A lead screw moves the electrode stem of a vacuum capacitor through this nut. Datum: its outer face at the inner end of travel, z = 0, positive inward. It travels 11.43 mm outward.

- Steel screw: 1/4-20 UNC, ending at z = 15.5. Its 11.5 mm shoulder stops the outer face after full travel.
- Guide tube: a slot 10 mm wide across a 17.8 mm bore keeps the nut from turning. The slot's floor, at z = 2, is the inner stop. Outside room is 20.5 mm diameter.
- Hollow stem: end at z = 2.2, bore 13 mm to z = 17.7, with two opposite 4.4 mm holes at z = 5.4, in line with the slot. It hangs on two M2 × 3 screws with heads 3.8 mm across, and must turn 1° freely each way.
- Load: 47 to 68 N pulling inward; 1 N m of torque; 1 kN when forced on the inner stop.
- Baked in place with the capacitor under vacuum, then greased; works in air; 1,500 a year.

The nut slides on steel under constant load, so it is phosphor bronze, turned, with the tongue milled. The thread is 8.5 mm long. With six turns engaged, 68 N presses it at about 1 MPa.

A tongue 20 mm long, 9.96 mm wide and 2 mm thick runs in the slot and can turn only about 0.13° each way. Forced with 1 kN, each end carries 500 N some 3 mm from the plug, about 230 MPa in bending. Hard bronze takes that, if the vacuum bake leaves it hard, but it is the most stressed section. Annealed, it yields at about 150 MPa and the tongue would bend, so before the first batch a baked nut must hold 1 kN on the slot's floor without bending.

Behind the tongue a 12.96 mm plug fits the stem. Two M2 holes at z = 5.1 take the screws. The stem's holes are 0.6 mm larger than the heads, so it can turn about 2.4° and feels almost no torque.

The first 7 mm of bore opens to 6.6 mm, so the 3 mm screws end in the wall, clear of the lead screw.

The model, in FreeCAD:

```python
"""Nut head. Its tongue runs in the guide tube's slot, and keeps the screw's torque from the stem."""

import FreeCAD as App
import Part
from FreeCAD import Vector

PLAY = 0.04
EDGE = 0.3
SLOT_W = 10
SHAFT_D = 6.35
NUT_D, NUT_H, TONGUE_D, TONGUE_H = 9.6, 15.5, 20, 2
PLUG_D, PLUG_H, CLEAR_D = 13, 7, 6.6  # the nut head's seat in the stem
SCREW_N = 2
SCREW_AT = 5.1
M2 = (2, 3, 3.8, 2, 0.2)


def barrel(d, z0, z1):
    return Part.makeCylinder(d / 2, z1 - z0, Vector(0, 0, z0))


def rims(part, *places):
    """The circular edges at these (diameter, z)."""
    return [e for e in part.Edges if isinstance(e.Curve, Part.Circle)
            and any(abs(2 * e.Curve.Radius - d) < 0.1 and abs(e.Curve.Center.z - z) < 0.01
                    for d, z in places)]


def radial(d, z, start=0, count=SCREW_N):
    """Places round a diameter, each with its z pointing outward."""
    outward = App.Placement(Vector(d / 2, 0, z), App.Rotation(Vector(0, 1, 0), 90))
    return [App.Placement(Vector(), App.Rotation(Vector(0, 0, 1), start + 360 * k / count)) * outward
            for k in range(count)]


p = barrel(TONGUE_D, 0, TONGUE_H).multiFuse([
    barrel(PLUG_D - PLAY, TONGUE_H, PLUG_H),
    barrel(NUT_D, PLUG_H, NUT_H),
]).removeSplitter()
p = p.makeChamfer(EDGE, rims(p, (PLUG_D, PLUG_H), (NUT_D, NUT_H)))

side = Part.makeBox(2 * TONGUE_D, TONGUE_D, TONGUE_H + EDGE,
                    Vector(-TONGUE_D, (SLOT_W - PLAY) / 2, 0))
p = p.cut([side, side.rotated(Vector(), Vector(0, 0, 1), 180)])

p = p.cut(barrel(SHAFT_D, 0, NUT_H))
p = p.cut(barrel(CLEAR_D, 0, PLUG_H))

screw = Part.makeCylinder(M2[0] / 2, PLUG_D / 2, Vector(), Vector(0, 0, -1))
for place in radial(PLUG_D, SCREW_AT):
    p = p.cut(screw.transformed(place.toMatrix()))

result = p.removeSplitter()
Part.show(result)
```
